Between a wearer and the hard bowl of a pelvic socket lies this lining. Take the hip axis's centre as datum, with x outboard, y back and z up. The bowl's floor is the top of a steel plate at z = -5, which reaches inboard to x = -73; the plate's front arm climbs the wall to z = 64. All of that metal must be covered. The bowl's walls follow the wearer's scan. A foam pad, 107 mm wide and up to 115 mm deep, is glued on the lining's floor and passes 1,050 N through it at every step. It gets sweat daily and must wipe clean. 100 a year are needed, each to its own cast.

A lining that wipes clean needs a closed surface, and one that follows a body needs to stretch. Padded fabric with a closed coat does both. It is drawn over the wearer's cast and trimmed, so the cast is its only tool.

It is 3 mm thick throughout, with 0.15 mm left for glue. The shape is an open tray: a flat floor for the pad, and walls that end about 85 to 115 mm above the hip axis, well past the end of the plate's arm at 64 mm. The inboard side stays open. Its edge starts near x = -76 at the floor, just past the plate's wing, and leans 12° outboard as it rises, with the edge of the socket.

The part in CadQuery (millimetres):

```python
"""Seat liner. Drawn over the wearer's cast; it covers the angle plate.

The origin is the hip axis's centre, but the liner is modelled with its inboard edge upright and its floor tilted:
LINER_PLACE, a turn of +12 deg about y, brings it to the socket's axes, with z up.
"""

from math import cos, degrees, hypot, pi, radians, sin, tanh
import cadquery as cq

PELVIS_TURN = 10
MOUNT_Y = 21
MOUNT_ANGLE = 45
SOCKET_WALL, SEAT_Z, MOUNT_WALL = 5, -18, 5
BOWL_WALL, BOWL_TOP, BOWL_ANGLE = 7.5, (160, 230), 12  # the leg side, which carries the side moment; its middle lies so far behind outboard
BELT_WALL = 3.3  # at the waist and on the sound side the wall is thin, and springs open
PELVIS = [(SEAT_Z, -160, 29, 51, 130, 3.4), (-13, -180, 38, 42, 149, 3.4), (-1, -220, 48, 29, 171, 3.2), (20, -270, 61, 8, 190, 3),
          (50, -299, 72, -14, 199, 3), (80, -297, 71, -23, 203, 3), (115, -292, 65, -27, 203, 2.8), (155, -287, 58, -29, 199, 2.6),
          (190, -298, 54, -29, 192, 2.5), (225, -310, 49, -29, 185, 2.5), (255, -319, 39, -29, 181, 2.5), (278, -325, 32, -29, 180, 2.5),
          (303, -331, 36, -30, 182, 2.5), (350, -339, 36, -32, 189, 2.5)]
BELLY_FULL, BACK_FULL = 2.8, 2.5
BOSS_FLAT, BOSS_RUN, BOSS_CROWN = (22, 56), (52, 74), 22  # the hip's boss, across and up: flat so far, and runs out over so much more
SWELL, SWELL_Z, SWELL_ANGLE = 2, 125, 320  # the wall is thicker still where the boss runs out
LINER_T, LINER_FROM, LINER_TOP, LINER_LEAN = 3, -73, 100, 12  # its inboard edge leans with the socket's
GLUE = 0.15
LINER_DEPTH, LINER_LEVELS = SOCKET_WALL + GLUE, range(0, LINER_TOP + 40, 8)
PLATE_T = 8
BED_PLAY = 0.4


def turned(point, angle):
    x, y = point
    c, s = cos(radians(angle)), sin(radians(angle))
    return x * c - y * s, x * s + y * c


def between(rows, x):
    """The row at x, on curves that pass through the given rows and never overshoot them."""
    k = min(max(sum(r[0] <= x for r in rows) - 1, 0), len(rows) - 2)
    rate = lambda i, c: (rows[i + 1][c] - rows[i][c]) / (rows[i + 1][0] - rows[i][0])

    def slope(i, c):
        p, q = rate(max(i - 1, 0), c), rate(min(i, len(rows) - 2), c)
        return 2 * p * q / (p + q) if p * q > 0 else 0

    h = rows[k + 1][0] - rows[k][0]
    t = (x - rows[k][0]) / h
    return [(1 + 2 * t) * (1 - t) ** 2 * rows[k][c] + t * (1 - t) ** 2 * h * slope(k, c) + t * t * (3 - 2 * t) * rows[k + 1][c] + t * t * (t - 1) * h * slope(k + 1, c)
            for c in range(1, len(rows[0]))]


def fade(x, full, gone):
    t = min(max((x - gone) / (full - gone), 0), 1)
    return t * t * (3 - 2 * t)


def oval(x0, x1, y0, y1, fullness, angle):
    c, s = cos(angle), sin(angle)
    k = (abs(c) ** fullness + abs(s) ** fullness) ** (-1 / fullness)
    return (x0 + x1) / 2 + (x1 - x0) / 2 * k * c, (y0 + y1) / 2 + (y1 - y0) / 2 * k * s


def ring(points, z):
    """A level section through the points."""
    edge = cq.Edge.makeSpline([cq.Vector(x, y, z) for x, y in points], periodic=True, parameters=list(range(len(points) + 1)))
    return cq.Wire.assembleEdges([edge])


def girth(z, angle, depth):
    """A point of the socket's section at a height, a depth under its skin. Toward the hip it is built out to the mounting face."""
    wall = BELT_WALL + (BOWL_WALL - BELT_WALL) * fade(z, *BOWL_TOP) * fade(cos(angle - radians(BOWL_ANGLE)), 0.4, -0.1)
    wall += SWELL * fade(abs(z - SWELL_Z), 25, 65) * fade(abs(degrees(angle) - SWELL_ANGLE), 12, 26)
    under = depth - SOCKET_WALL + wall
    row, below, above = between(PELVIS, z), between(PELVIS, max(z - 3, SEAT_Z)), between(PELVIS, z + 3)
    box = [v + way * under * min(hypot(1, (b - a) / 6), 2.2) for v, a, b, way in zip(row, below, above, (1, -1, 1, -1))]
    behind = MOUNT_Y + depth + MOUNT_WALL + PLATE_T + BED_PLAY - SOCKET_WALL
    above_flat = max(z - BOSS_FLAT[1], 0)
    rise = z - above_flat + BOSS_CROWN * tanh(above_flat / BOSS_CROWN)
    flat = (behind - rise * sin(radians(MOUNT_ANGLE))) / cos(radians(MOUNT_ANGLE)) + max(SEAT_Z + 12 + depth - z, 0) ** 2 / 24
    x, y = turned(oval(*box, BACK_FULL if sin(angle) > 0 else BELLY_FULL if cos(angle) < 0 else row[4], angle), -PELVIS_TURN)
    share = fade(hypot(max(abs(x) - BOSS_FLAT[0], 0) / BOSS_RUN[0], above_flat / BOSS_RUN[1]), 0, 1) * fade(-sin(angle), 0.55, 0.05)
    return cq.Vector(*turned((x, y + share * (flat - y)), PELVIS_TURN), z)


def lined(z, angle, depth, lining):
    """The same on a lining of even thickness."""
    inward = cq.Vector(0, 0, 0)
    for _ in range(2 * bool(lining)):
        level = z - inward.z
        up, around = girth(level + 1, angle, depth) - girth(level - 1, angle, depth), girth(level, angle + 0.04, depth) - girth(level, angle - 0.04, depth)
        inward = up.cross(around).normalized() * lining
    return (girth(z - inward.z, angle, depth) + inward).toTuple()[:2]


def pelvis(depth, lining, heights):
    floor = SEAT_Z + depth + lining + PLATE_T
    levels = [floor, *[z for z in heights if z > floor + 1.5]]
    return cq.Solid.makeLoft([ring([lined(z, k * pi / 36, depth, lining) for k in range(72)], z) for z in levels])


LINER_PLACE = cq.Location((0, 0, 0), (0, 1, 0), LINER_LEAN)


def liner_form(lining):
    return cq.Workplane(obj=pelvis(LINER_DEPTH, lining, LINER_LEVELS).moved(LINER_PLACE.inverse))


result = (
    cq.Workplane("XY", origin=(LINER_FROM, 0, LINER_TOP - 200))
    .box(200, 500, 200, centered=(False, True, False))
    .intersect(liner_form(0))
    .cut(liner_form(LINER_T))
)
```
